While electricians work on signal wiring, a lid must keep the power terminals of our drive covered. It comes off with two screws, the lid above it staying on.

Measure from the drive's middle, its feet and the wall. M4 posts at ±49.5, 26 up, end 123 mm out. The upper lid, 1 mm thick with its face 124 out, starts 86.2 up. Below, the entry plate's outer face is 12.5 up and its front edge 122.7 out. At the sides the frame's rebate is 125 wide, with its floor 113 out.

The lid carries two hinge brackets with feet from 43 to 57.5 either side, 14 to 37 up. Three cable saddles sit 50 up, 30 apart, each with two M3 screws 22 apart, tightened from the front.

A hand on the open cover puts 40 N on the brackets, 109 mm in front of the lid: 4.4 N·m. We make 20,000 drives a year.

Two screws must hold this lid, yet it has to carry 4.4 N·m from the hinges. So its upper end hooks under the neighbouring lid and its lower end leans on the entry plate.

It is stamped and bent from 1 mm galvanised steel, which also earths the saddles.

- **Tongue:** 90 mm wide, set back by 1.05 mm so that it slides under the 1 mm upper lid, and 4 mm long. With the screws out, the lid drops 5 mm and comes off.
- **Side flanges:** 9.9 mm deep. At the screws the moment bends the channel to about 75 MPa; a flat sheet would see 4,360 / 19.2 = 227 MPa.
- **Lip:** 109 mm wide and 5.5 mm deep. It overlaps the entry plate, 0.3 mm outside it, and its bend comes to rest on the plate's edge under load.

Notches part lip and tongue from the metal beside them, so the bends don't tear. Six 4.2 mm holes take M3 clinch nuts, since the saddles are screwed from the front.

CAD program (OpenSCAD, mm):

```openscad
// Terminal lid.

$fn = 96;
eps = 0.01;

SIDES = [-1, 1];
M4_CLEAR = 4.5;
RIM_Z = 116;
REBATE_Z = 113;
LOW_POST_X = 49.5;
TERMINAL_LID_SCREWS = [for (s = SIDES) [s * LOW_POST_X, 26]];
SADDLE_Y = 50;
SADDLE_PITCH = 30;
SADDLE_CENTRES = 22;
LID_W = 124;
LID_LOW = 11.2;
LID_SEAM = 86;
LID_Z = 124;
LID_T = 1;
LID_EDGE = 3;
LIP_W = 109;
LIP_Z = 118.5;
TONGUE_W = 90;
TONGUE_L = 4;
JOGGLE = 1.05;
JOGGLE_ANGLE = 30;
JOGGLE_AT = 2.5;
RELIEF_W = 2;
RELIEF_L = 5;
RELIEF_CORNER = 0.6;
CLINCH_HOLE = 4.2;  // for M3
SEAM = 0.4;
STRIP_GAP = 1.1;
LID_RIM = REBATE_Z + STRIP_GAP;  // the lids bear on their posts

function lean(length, angle) = length * tan(angle);

// The points of a right half, followed by their mirror images.
function symmetric(half) =
    concat(half, [for (i = [len(half) - 1 : -1 : 0]) [-half[i][0], half[i][1]]]);

// The arc of radius r that rounds the corner p between its neighbours a and b.
function rounded(a, p, b, r) =
    let (
        u = (a - p) / norm(a - p),
        v = (b - p) / norm(b - p),
        h = acos(u * v) / 2,
        reach = r / tan(h),
        c = p + (u + v) / norm(u + v) * r / sin(h),
        from = p + u * reach - c,
        start = atan2(from[1], from[0]),
        sweep = sign(cross(v, u)) * (180 - 2 * h),
        n = max(2, ceil($fn * abs(sweep) / 360))
    )
    concat(
        [p + u * reach],
        [for (i = [1 : n - 1]) c + r * [cos(start + sweep * i / n), sin(start + sweep * i / n)]],
        [p + v * reach]
    );

// The section of a bent strip: a polygon with a radius for each corner, 0 for a sharp one.
module bent(points, radii) {
    n = len(points);
    polygon([
        for (k = [0 : n - 1])
            each radii[k] > 0
                ? rounded(points[(k + n - 1) % n], points[k], points[(k + 1) % n], radii[k])
                : [points[k]]
    ]);
}

// Rectangles, rounded by r, about each of the places.
module outline(w, h, r = 0, at = [[0, 0]]) {
    for (p = at)
        translate(p)
            if (r > 0)
                offset(r = r) square([w - 2 * r, h - 2 * r], center = true);
            else
                square([w, h], center = true);
}

// Extrudes a sketch from z0 to z1.
module prism(z0, z1) {
    translate([0, 0, z0]) linear_extrude(z1 - z0) children();
}

// Extrudes a side view (Y, Z) from x0 to x1.
module across(x0, x1) {
    translate([x0, 0, 0]) rotate([90, 0, 90]) linear_extrude(x1 - x0) children();
}

// Extrudes a cross-section (X, Z) from y0 to y1.
module along(y0, y1) {
    translate([0, y1, 0]) rotate([90, 0, 0]) linear_extrude(y1 - y0) children();
}

module holes(at, d, z0, z1) {
    for (p = at)
        translate([p[0], p[1], z0]) cylinder(d = d, h = z1 - z0);
}

saddle_screws = [
    for (k = [-1, 0, 1], s = SIDES)
        [k * SADDLE_PITCH + s * SADDLE_CENTRES / 2, SADDLE_Y]
];

t = LID_T;
edge = LID_SEAM - SEAM / 2;
half = LID_W / 2;
top = LID_Z + eps;
channel = symmetric([[half, LID_Z], [half, LID_RIM], [half - t, LID_RIM], [half - t, LID_Z - t]]);

// A joggled tongue tucks under the power lid
knee = edge - JOGGLE_AT;
run = JOGGLE / tan(JOGGLE_ANGLE);
skew = lean(t, JOGGLE_ANGLE / 2);
tongue_root = edge - RELIEF_L - eps;
tongue = [
    [tongue_root, LID_Z],
    [knee, LID_Z],
    [knee + run, LID_Z - JOGGLE],
    [edge + TONGUE_L, LID_Z - JOGGLE],
    [edge + TONGUE_L, LID_Z - JOGGLE - t],
    [knee + run - skew, LID_Z - JOGGLE - t],
    [knee - skew, LID_Z - t],
    [tongue_root, LID_Z - t]
];

// A lip overlaps the entry plate
notch_w = 2.5;
notch_l = 3.5;
notch_r = 1.2;
lip_root = LID_LOW + notch_l + eps;
lip = [
    [lip_root, LID_Z],
    [LID_LOW, LID_Z],
    [LID_LOW, LIP_Z],
    [LID_LOW + t, LIP_Z],
    [LID_LOW + t, LID_Z - t],
    [lip_root, LID_Z - t]
];

module lid() {
    difference() {
        union() {
            difference() {
                along(LID_LOW, edge)
                    bent(channel, [LID_EDGE, 0, 0, LID_EDGE - t, LID_EDGE - t, 0, 0, LID_EDGE]);
                prism(RIM_Z, top) outline(LIP_W + 2 * eps, 2 * notch_l, 0, [[0, LID_LOW]]);
            }
            // the notches trim the ends of the lip
            across(-LIP_W / 2 - 2 * eps, LIP_W / 2 + 2 * eps)
                bent(lip, [0, 2 * t, 0, 0, t, 0]);
        }
        prism(RIM_Z, top)
            outline(notch_w, 2 * notch_l, notch_r, [for (s = SIDES) [s * (LIP_W + notch_w) / 2, LID_LOW]]);
        holes(saddle_screws, CLINCH_HOLE, RIM_Z, top);
        prism(RIM_Z, top)
            outline(TONGUE_W + 2 * RELIEF_W, 2 * RELIEF_L, RELIEF_CORNER, [[0, edge]]);
        holes(TERMINAL_LID_SCREWS, M4_CLEAR, RIM_Z, top);
    }
    across(-TONGUE_W / 2, TONGUE_W / 2)
        bent(tongue, [0, 2 * t, t, 0, 0, 2 * t, t, 0]);
}

lid();
```
